Please design the lid of a small indoor quadcopter. It covers the board and wiring, lets lamp light and motor heat out, and takes a 15 N push on top. Heights are from the floor and radii from the body axis, in mm.

It meets the base at height 23.5: a tub 33 across outside and 30.8 inside, and four 5 wide arms on the diagonals, ending in 8.6 round pods 31 out. Each pod has a 1.4 wide slot whose outer wall is 35.4 out; below height 18.8 it opens outward under a ledge, and above 21.5 it is open outward too. On the slot's inner side the motor's can reaches 34 out. Leads reach 24.6 in the pods.

The board's top is at 23.5; its round edge, 15.1 out, is cut back to flats 13.5 out toward the arms. Over it, leads loop to 30.4, and an aerial to 34 within radius 4. A charge socket, 4 wide and 3 high, reaches 16.2 out at the rear. Two 1.2 screws rise through the board, 11.4 left and right, to height 27.6.

Stay below 45. Mass matters. We need 100,000 a year.

The lid needs light, clearance and a firm hold on the base. A dome 33 mm across and 16 mm high clears the aerial with a 1 mm wall. It is moulded in translucent ABS with 48 lattice windows, all along the mould's pull, so core and cavity shut off on each other without slides.

The same piece covers the arms and caps the pods. Each cap has a 2.8 mm hole and four vents for heat.

Eight tabs centre the dome in the tub with 0.1 mm of play. Two 2.6 mm bosses hang down to the board and clamp it; the screws reach 4.1 mm into 0.95 mm pilots.

A hook on each cap catches under the pod's ledge. It is 0.9 mm thick and bends 0.35 mm over 4.8 mm: 1.5 x 0.9 x 0.35 / 4.8² = 2% strain. Its barb faces outward and up, where the cavity can form it. A notch fits round the charge socket, so the lid goes on only one way.

The part in build123d (millimetres):

```python
"""Upper shell."""

import functools
import math
from build123d import *

shell_wall = 1
wall = 1.1  # the base's, so that its drafted walls stay over the 0.9 that ABS fills
draft, bore_draft = 0.8, 0.6
seam_z = 23.5
body_r = 16.5
arm_angles = (45, 135, 225, 315)
play = 0.1
tub_z = 12.6
floor_z = tub_z + wall
room_r = body_r - wall
post_x = 11.4
arm_w = 5
arm_root = 14.6
cover_t, cover_edge_r = 1, 0.6
spine_w = 1.8
spine_top = ((15, 25.8), (21, 25), (27, 25))
motor_r = 31
pod_d, pod_z, pod_top, crown_r = 8.6, 12.6, 27.2, 3.2
crown_hole_d = 2.8
pod_rib_angles, pod_rib_w, pod_rib_h, pod_rib_from = (45, 135, 225, 315), 1.2, 0.15, 2.2
vent_angles, vent_w, vent_from, vent_z = (0, 90, 180, 270), (0.8, 2.4), 2.35, 24.6
catch_x = 35.4
catch_z = 18.8
hook_x, hook_w, hook_t, hook_tip_t, hook_z, barb = 35.25, 1.2, 0.9, 0.55, 17.6, 0.35  # a fingernail above the slot's outer wall presses it free
barb_z = catch_z - play
dome_h = 16
dome_z = seam_z + dome_h - body_r
dome_room_r = body_r - shell_wall
tab_w, tab_t, tab_l, tab_angle = 2, 0.8, 0.7, 29.5  # eight tabs centre the dome in the tub
ledge = ((15.2, 26.5), (16.5, 25.3))  # radius and height: the lowest windows end on a ledge that falls outward
window_corner_r = 0.15
lintel_w, lintel_rise = 6.7, 2  # the two windows over the charge socket end higher
windows = (  # one eighth of the lattice in plan; the rear repeats the front
    ((0.8, 2.6), (4.3, 6.1), (0.8, 6.1)),
    ((0.8, 7.8), (3.6, 7.8), (0.8, 9.3)),
    ((2.0, 10.7), (4.6, 9.3), (3.7, 11.6)),
    ((0.8, 12.7), (3.1, 13.5), (1.8, 16.8), (0.8, 16.8)),
    ((7.0, 8.4), (11.6, 13.0), (5.7, 11.9)),
    ((5.0, 13.9), (8.6, 14.7), (3.6, 16.8)),
)
boss_d, pilot_d, pilot_l = 2.6, 0.95, 4.8  # for the 1.2 mm thread-forming screws
cell_h = 7
pad_t = 0.5
film_t = 0.1
cell_z = floor_z + pad_t
cell_top = cell_z + cell_h
swell_room = 1.4  # over the film, for 0.2 of tolerance and a tenth of swelling; the board is smooth on this side
board_t = 0.8
board_z = cell_top + film_t + swell_room
board_top = board_z + board_t
socket_w = 4
socket_h = 3
socket_play = 0.15
LOW = (Align.CENTER, Align.CENTER, Align.MIN)


def lean(height, angle=draft):
    """How far a drafted face moves over that height."""
    return height * math.tan(math.radians(angle))


def around(angles):
    return Locations(*(Rot(0, 0, a) for a in angles))


def pod_outline(proud):
    """Half section of a pod about its own axis; proud gives that of its ribs."""
    r = pod_d / 2
    with BuildSketch(Plane.XZ) as s:
        with BuildLine():
            shoulder, top = (r + proud - 0.01, pod_top - crown_r), (r - crown_r, pod_top + proud / 2)
            Polyline(top, (0, top[1]), (0, pod_z), (r - lean(seam_z - pod_z) + proud / 2, pod_z), (r + proud, seam_z), shoulder)
            RadiusArc(top, shoulder, crown_r + proud)
        make_face()
    return s.sketch


def pod(keep):
    """A pod with its ribs, parted at the seam: the sleeve below it, or the cap above."""
    sleeve, rib = pod_outline(0), pod_outline(pod_rib_h)
    with BuildPart() as p:
        with BuildSketch(Plane.XY.offset(seam_z)):
            for angle in pod_rib_angles[:2]:
                Rectangle(2 * pod_d, pod_rib_w, rotation=angle)
        extrude(amount=seam_z - pod_z + 1, both=True, taper=draft)
        revolve(rib, axis=Axis.Z, mode=Mode.INTERSECT)
        with Locations((0, 0, vent_z)):
            Cone(pod_rib_from - 0.05, pod_rib_from + 0.05, pod_top - seam_z, align=LOW, mode=Mode.SUBTRACT)
        revolve(sleeve, axis=Axis.Z)
        split(bisect_by=Plane.XY.offset(seam_z), keep=keep)
    return p.part


def under_dome(r):
    """Height of the dome's inside at that distance from its axis."""
    return dome_z + math.sqrt(max(dome_room_r ** 2 - r * r, 0))


@functools.cache
def dome_room():
    """The inside of the dome, with the notch that cradles the charge socket; the shell goes on only this way round."""
    with BuildPart() as p:
        with Locations((0, 0, dome_z)):
            Sphere(dome_room_r, arc_size1=0, align=LOW)
        with BuildSketch(Plane.XY.offset(board_top + socket_h + socket_play)):
            with Locations((0, room_r)):
                Rectangle(socket_w + 2 * socket_play, 4)
        extrude(amount=-socket_h - 2 * socket_play, taper=-draft)
    return p.part


@functools.cache
def dome_tab():
    """A rib behind one of the lattice's bars; it reaches down into the tub."""
    outer, foot = room_r - play, seam_z - tab_l
    with BuildPart() as p:
        with BuildSketch(Plane.XZ):
            inner = outer - tab_t
            top = under_dome(inner) + tab_t
            Polygon((inner + lean(tab_l), foot), (outer - 0.3, foot), (outer - 0.02, foot + 0.4), (outer, seam_z), (dome_room_r + 0.3, seam_z),
                    (dome_room_r, seam_z + 3), (inner - lean(top - seam_z), top), align=None)
        extrude(amount=tab_w, both=True)
        with BuildSketch(Plane.YZ):
            with Locations((0, top)):
                Trapezoid(tab_w, top - foot, 90 - draft, rotation=180, align=(Align.CENTER, Align.MIN))
        extrude(amount=body_r, mode=Mode.INTERSECT)
    return p.part


@functools.cache
def lattice():
    """All 48 windows, drawn along the mould's pull."""
    with BuildPart() as p:
        for corners in windows:
            z = max(under_dome(max(math.hypot(*c) for c in corners)) - 0.3, ledge[1][1] - 0.5)
            with BuildSketch(Plane.XY.offset(z)) as window:
                Polygon(*corners, align=None)
                fillet(window.vertices(), window_corner_r)
            extrude(amount=seam_z + dome_h + 1 - z, dir=(0, 0, 1), taper=-draft)
        mirror(about=Plane.YZ)
        quarter = p.part
        with around((90, 180, 270)):
            add(quarter)
        (r0, z0), (r1, z1) = ledge
        with Locations((0, 0, (z0 + z1) / 2)):
            Cone(2 * r1 - r0, 2 * r0 - r1, 3 * (z0 - z1), mode=Mode.SUBTRACT)
        with BuildSketch(Plane.YZ):
            Polygon((2 * r0 - r1, seam_z), (2 * r1 - r0, seam_z), (2 * r1 - r0, 2 * z1 - z0 + lintel_rise), (2 * r0 - r1, 2 * z0 - z1 + lintel_rise), align=None)
        extrude(amount=lintel_w / 2, both=True, mode=Mode.SUBTRACT)
    return p.part


@functools.cache
def cap_room():
    """The inside of a pod's cap, and the hole in its crown."""
    r, hole_r = pod_d / 2 - shell_wall, crown_hole_d / 2
    with BuildPart() as p:
        with BuildSketch(Plane.XZ):
            with BuildLine():
                spring, crown = (r - 0.01, pod_top - crown_r), (hole_r, pod_top - shell_wall - 0.05)
                Polyline(crown, (hole_r - lean(2), pod_top + pod_rib_h), (0, pod_top + pod_rib_h), (0, seam_z), (r, seam_z), spring)
                RadiusArc(crown, spring, crown_r - shell_wall)
            make_face()
        revolve(axis=Axis.Z)
    return p.part


def cap_vents():
    """Four vents between a cap's ribs."""
    near, far, (inner, outer) = crown_hole_d / 2 + 0.2, pod_d / 2 + 0.2, vent_w
    with BuildPart() as p:
        for angle in vent_angles:
            with BuildSketch(Plane.XY.offset(vent_z).rotated((0, 0, angle))):
                Polygon((near, -inner / 2), (far, -outer / 2), (far, outer / 2), (near, inner / 2), align=None)
            extrude(amount=pod_top + 1 - vent_z, taper=-draft)
        with Locations((0, 0, seam_z)):
            Cone(vent_from + lean(pod_top - seam_z), vent_from - lean(1), pod_top + 1 - seam_z, align=LOW, mode=Mode.SUBTRACT)
    return p.part


def hook():
    """A springy arm with a square barb and a ramp that leads it in."""
    heel, tip = hook_x + lean(seam_z - barb_z), hook_x - 0.1
    with BuildPart() as p:
        with BuildSketch(Plane.XZ):
            Polygon((hook_x - hook_t, seam_z), (heel - hook_t, barb_z), (tip - hook_tip_t, hook_z), (tip, hook_z), (catch_x + barb, barb_z - 0.15),
                    (catch_x + barb, barb_z), (heel, barb_z), (hook_x, seam_z), align=None)
        extrude(amount=hook_w, both=True)
        with BuildSketch(Plane.YZ):
            with Locations((0, seam_z)):
                Trapezoid(hook_w, seam_z - hook_z + 1, 90 - bore_draft, rotation=180, align=(Align.CENTER, Align.MIN))
        extrude(amount=2 * motor_r, mode=Mode.INTERSECT)
    return p.part


@functools.cache
def arm_cover():
    """The strip that closes an arm's channel, with its spine, the pod's cap and the hook."""
    cap, room, vents, catch = pod(Keep.TOP), cap_room(), cap_vents(), hook()
    with BuildPart() as p:
        with BuildSketch(Plane.XY.offset(seam_z)):
            with Locations((arm_root, 0)):
                Rectangle(motor_r - 2 - arm_root, arm_w, align=(Align.MIN, Align.CENTER))
        extrude(amount=cover_t, taper=draft)
        fillet(p.edges().filter_by(Axis.X).group_by(Axis.Z)[-1], cover_edge_r)
        with BuildPart() as spine:
            with BuildSketch(Plane.XZ):
                with BuildLine():
                    ThreePointArc(*spine_top)
                    Polyline(spine_top[0], (spine_top[0][0], seam_z + 0.2), (spine_top[2][0], seam_z + 0.2), spine_top[2])
                make_face()
            extrude(amount=spine_w / 2, both=True)
            fillet(spine.edges().filter_by(GeomType.CIRCLE), cover_edge_r)
        with Locations((motor_r, 0)):
            add(cap)
            add(room, mode=Mode.SUBTRACT)
            add(vents, mode=Mode.SUBTRACT)
        add(catch)
    return p.part


@functools.cache
def boss():
    """A screw boss that hangs from one of the lattice's stars and clamps the board."""
    height = under_dome(post_x - boss_d / 2) + 0.5 - board_top
    with BuildPart() as p:
        with Locations((post_x, 0, board_top)):
            Cone(boss_d / 2, boss_d / 2 + lean(height, bore_draft), height, align=LOW)
            Cone(pilot_d / 2, pilot_d / 2 - lean(pilot_l, bore_draft), pilot_l, align=LOW, mode=Mode.SUBTRACT)
            Cone(pilot_d / 2 + 0.2, pilot_d / 2 - 0.1, 0.45, align=LOW, mode=Mode.SUBTRACT)
        with Locations((0, 0, dome_z)):
            Sphere(body_r - shell_wall / 2, rotation=(0, 0, 90), mode=Mode.INTERSECT)
    return p.part


@functools.cache
def make_upper_shell():
    cover, room, holes, post, tab = arm_cover(), dome_room(), lattice(), boss(), dome_tab()
    with BuildPart() as p:
        with BuildSketch(Plane.XZ):
            with BuildLine():
                rim, top = (math.sqrt(body_r ** 2 - (seam_z - dome_z) ** 2), seam_z), (0, seam_z + dome_h)
                Polyline(top, (0, seam_z), rim)
                RadiusArc(top, rim, body_r)
            make_face()
        revolve(axis=Axis.Z)
        add(holes, mode=Mode.SUBTRACT)
        with around(arm_angles):
            add(cover)
        add(room, mode=Mode.SUBTRACT)
        with around((0, 180)):
            add(post)
        with around([a + side * tab_angle for a in (0, 90, 180, 270) for side in (1, -1)]):
            add(tab)
    return p.part


result = make_upper_shell()
```
